Please design the part that holds the battery in the handle of an electric prosthetic hand. The pack is 54 mm long, 29 wide and 14.5 thick, and weighs 44 g. It lies on a 0.8 mm pad on a flat carrier, whose wings already stop it sideways; your part must press it down and stop it lengthwise. A foam pad, 45 × 12 × 1.5 mm, goes between your part and the pack and works squeezed to 1 mm.

Measured from the pack's middle, the carrier has an M2.5 thread 34.3 mm away at each end, on the pack's centre line, and its face is free for 42 mm each way. All this slides into a 44 mm bore, whose axis lies 2.5 mm behind the carrier's face. The handle is carried and put down in any position. We need 1,000 a year, and the pack must be replaceable.

The clamp has to embrace the pack over its length, so I fold one strip into a hat. It is 1 mm 5052 aluminium, 12 mm wide like the foam, laser-cut and bent four times. A moulded strap would need a tool for a part this simple.

Inside it is 54.6 mm long, which leaves 0.3 mm at each end of the pack. Its inside height is 0.8 + 14.5 + 1 = 16.3 mm, so screwing the feet flat sets the foam's squeeze without any adjustment.

The inner bend radius is 1 mm, equal to the thickness. The feet are 10 mm long, with 2.7 mm holes 6 mm out from the legs, so the screw heads stay clear of the bends. The top stands 19.8 mm from the bore's axis; with the strip's half width of 6 mm its edges reach 20.7 mm, against a bore radius of 22.

The part in CadQuery (millimetres):

```python
"""Battery clamp."""

import cadquery as cq

CLEAR = {1.6: 1.8, 2: 2.2, 2.5: 2.7, 3: 3.2}
BATTERY = (29, 14.5, 54)
FOAM_T = 1
LINER_T = 0.8
STRAP_T, STRAP_W, STRAP_FOOT, STRAP_HOLE = 1, 12, 10, 6
STRAP_HALF = BATTERY[2] / 2 + 0.3 + STRAP_T

STRAP_HEIGHT = LINER_T + BATTERY[1] + FOAM_T + STRAP_T

t, end = STRAP_T, STRAP_HALF + STRAP_FOOT
clamp = (
    cq.Workplane("XZ")
    .moveTo(0, STRAP_HEIGHT)
    .lineTo(STRAP_HALF - 2 * t, STRAP_HEIGHT)
    .tangentArcPoint((STRAP_HALF, STRAP_HEIGHT - 2 * t), relative=False)
    .lineTo(STRAP_HALF, 2 * t)
    .tangentArcPoint((STRAP_HALF + t, t), relative=False)
    .lineTo(end, t)
    .lineTo(end, 0)
    .lineTo(STRAP_HALF + t, 0)
    .tangentArcPoint((STRAP_HALF - t, 2 * t), relative=False)
    .lineTo(STRAP_HALF - t, STRAP_HEIGHT - 2 * t)
    .tangentArcPoint((STRAP_HALF - 2 * t, STRAP_HEIGHT - t), relative=False)
    .lineTo(0, STRAP_HEIGHT - t)
    .mirrorY()
    .extrude(STRAP_W / 2, both=True)
    .copyWorkplane(cq.Workplane("XY", origin=(0, 0, t)))
    .pushPoints([(s * (STRAP_HALF + STRAP_HOLE), 0) for s in (-1, 1)])
    .hole(CLEAR[2.5])
)

result = clamp
```
